I need the contact that grips one end cap of a 22 x 58 fuse and carries 100 A continuously. The same piece serves both ends of the fuse.

Measure from the fuse's axis. The cap is 22.2 mm in diameter and 16.2 long. It enters and leaves sideways, turning as it goes, so the contact must be open on one side. On the closed side a copper bar, 10 wide and 3 thick, runs lengthwise with its outer face 16.3 mm from the axis; the two are joined there over 12 mm of the fuse's length. The housing's side walls stand 32.8 mm apart.

A separate steel spring, 10 mm wide, straddles the contact from outside and presses each side onto the cap with about 30 N. We want roughly 37 N on each side in all. It gets warm and sees hundreds of fuse changes. Quantity: 240,000 a year.

Current sets the section. Two jaws of 12 x 1.2 mm give 28.8 mm², or 3.5 A/mm², in half-hard copper with a silver finish. At this quantity it is stamped and formed from strip.

The shape is a U with jaws 22.2 mm apart, and its back lies against the bar's outer face. The 12 mm width covers the whole lap with the bar. The jaws are flat, because a cap that turns on its way in would jam in curved ones. They run 1.5 mm past the fuse's axis, so the cap's widest line bears on flat metal. Then they flare outward at 45°, which lets the cap push them apart.

The steel spring supplies most of the grip. The copper, set 0.4° inward, adds about 7 N, or 7 × 16.9 / 2.88 = 41 MPa in the bend. With the fuse out, the spring bends it the other way, to an estimated 135 MPa.

The part in OpenSCAD (millimetres):

```openscad
// Upper clip. Long thin jaws, flat as the cap turns between them; with the fuse out they stand 1 closer.
// Drawn as it grips a cap, so without the jaws' inward set of 0.4 degrees.
// The origin is on the outside of the back; the fuse's axis runs along Z at y = 17.5.

$fn = 96;

FUSE_D = 22.2;
FUSE_R = FUSE_D / 2;
CRADLE_R = 13;
TAIL_T = 3;
CLIP_T = 1.2;
CLIP_W = 12;  // by CLIP_T: 3.5 A/mm2 in the two jaws
CLIP_R = 1.2;
REACH = CRADLE_R + 0.3 + TAIL_T + CLIP_T;  // from the fuse's axis to a clip's back
JAW_PAST = 1.5;
FLARE = 45;
FLARE_L = 1.3;

clip_steps = [
    [FUSE_R - CLIP_R, 90, CLIP_R],
    [REACH + JAW_PAST - CLIP_T - CLIP_R, -FLARE, CLIP_R],
    [FLARE_L, 0, 0]
];

function way(heading) = [cos(heading), sin(heading)];

// Points along one face of a strip, off to the left of its middle.
function face(thickness, off, at, heading, steps, i = 0) =
    i == len(steps) ? [at] :
    let (
        flat = steps[i][0],
        angle = steps[i][1],
        turn = sign(angle),
        r = steps[i][2] + thickness / 2 - off * turn,
        end = at + flat * way(heading),
        centre = end + turn * r * way(heading + 90),
        n = ceil($fn * abs(angle) / 360)
    )
    concat(
        [at],
        [for (k = [0:1:n - 1]) centre - turn * r * way(heading + 90 + angle * k / n)],
        face(thickness, off, centre - turn * r * way(heading + 90 + angle),
             heading + angle, steps, i + 1)
    );

// Section of a bent strip. Each step is a flat and the bend after it: length, degrees to the left, inside radius.
module strip(thickness, start, heading, steps) {
    side = way(heading + 90) * thickness / 2;
    right = face(thickness, -thickness / 2, start - side, heading, steps);
    left = face(thickness, thickness / 2, start + side, heading, steps);
    polygon(concat(right, [for (i = [len(left) - 1:-1:0]) left[i]]));
}

module clip() {
    linear_extrude(CLIP_W, center = true)
        for (m = [0, 1])
            mirror([m, 0])
                strip(CLIP_T, [0, CLIP_T / 2], 0, clip_steps);
}

clip();
```
